Each propeller hub on our quadcopter ends in an open socket, and we want it closed with something that looks like bright metal. There are four to a craft, so 400,000 a year.

Measure from the hub's top face, which is 6 mm across. The polypropylene socket is 3.6 mm in diameter and 2.1 mm deep. A groove 0.06 mm deep runs round it, deepest between 1.0 and 1.25 mm down. Below the groove, from 1.55 mm down, the socket narrows evenly to 3.4 mm across at its floor. The steel shaft ends 2.2 mm down and must not be touched. The hub spins at up to 5,200 rpm, so the piece has to be round and light. It is pushed in by thumb, without glue, and must stay in through crashes.

A bright metal look at low weight points to chromed plastic. ABS takes plating well and moulds cleanly at this size.

The visible part is a button 7 mm across and 1.7 mm high, with a 0.6 mm round on its top edge. It overhangs the hub by 0.5 mm all round and hides the joint. Below it a 1.9 mm stem stops short of the socket's floor and the shaft.

The stem is 3.69 mm across, a light press in the 3.6 mm socket. A bead of 0.06 mm springs into the groove and keeps the cap from working out. The stem's end is tapered to start it by thumb. It is masked during plating, since a layer of chrome would upset the fit. A 1.2 mm core hole up the middle thins the stem and keeps the piece symmetrical about its axis.

The model, in build123d:

```python
"""Hub cap, button up. The hub's top face, from which the brief measures, lies at z = 29.3."""

import math
from build123d import *

CORE_DRAFT = 0.6  # degrees, on the core hole
PRESS = 0.06
HUB_TOP = 29.3
CAP_D, CAP_H = 7, 1.7
STEM_D, STEM_L, BEAD = 3.6, 1.9, 0.06


def tan(degrees):
    return math.tan(math.radians(degrees))


def post(d, z0, z1, at=(0, 0), draft=CORE_DRAFT):
    """A round boss or core pin: d across at z0, and wider by its draft toward z1."""
    way = Plane((*at, z0), z_dir=(0, 0, z1 - z0))
    return Solid.make_cone(d / 2, d / 2 + abs(z1 - z0) * tan(draft), abs(z1 - z0), way) if draft else Solid.make_cylinder(d / 2, abs(z1 - z0), way)


def cap_stem(more, length):
    """The cap's stem with its retaining bead, or the socket for it."""
    r, z = (STEM_D + more) / 2, HUB_TOP - STEM_L / 2
    with BuildPart() as stem:
        with BuildSketch(Plane.XZ):
            Polygon((0, HUB_TOP), (r, HUB_TOP), (r, z + 0.15), (r + BEAD, z - 0.05), (r + BEAD, z - 0.3), (r, z - 0.6), (r - 0.1, HUB_TOP - length), (0, HUB_TOP - length), align=None)
        revolve()
    return stem.part


stem = cap_stem(1.5 * PRESS, STEM_L)
with BuildPart() as cap:
    add(post(CAP_D, HUB_TOP, HUB_TOP + CAP_H, draft=-3))
    fillet(cap.edges().sort_by(Axis.Z)[-1], 0.6)
    add(stem)
    add(post(1.2, HUB_TOP, HUB_TOP - STEM_L), mode=Mode.SUBTRACT)

result = cap.part
```
